- Bearing between a vacuum coater's shutter shaft and the fixed gland that the shaft turns in.
- Datum: the gland's flat top, 16 mm across. Its bore opens there to 9.5 mm.
- The shaft is 8 mm in diameter. Its shoulder, 12.7 mm across, runs 1 mm above the gland.
- It turns 45° in 0.2 s, with only 0.075 N m to drive it, most of which the shaft's seals use up.
- With the chamber vented, shaft and shutter rest on it with about 1.5 N. Under vacuum the air below lifts the shaft with about 5 N, against another stop.
- It lies on the vacuum side at 1e-6 mbar, where grease is not allowed. Shaft and gland are both stainless steel.
- 100 a year.

Stainless steel rubbing dry on stainless steel in a vacuum tends to seize, and grease would spoil the vacuum. A PTFE ring between the two runs dry and gives off little gas.

Friction is negligible. With a coefficient of 0.1 and a mean radius of 5.5 mm, 1.5 N cost 1.5 × 0.1 × 5.5 = 0.8 N mm, about 1% of the 75 N mm available. The ring bears between the gland's 9.5 mm mouth and the shaft's 12.7 mm shoulder, on 56 mm², so the pressure is only 0.03 MPa and PTFE will not creep noticeably.

It is 1 mm thick to fill the gap. The bore of 8.2 mm leaves 0.1 mm round the shaft. The outside is 14 mm, which covers the whole shoulder and stays within the gland's top.

I turn it from rod and part it off. That needs no tool of its own for so few.

The model, in FreeCAD:

```python
"""Shutter thrust washer."""

import FreeCAD as App
import Part
from FreeCAD import Vector

d = 14
bore = 8.2
length = 1

washer = Part.makeCylinder(d / 2, length)
result = washer.cut(Part.makeCylinder(bore / 2, length))

Part.show(result)
```
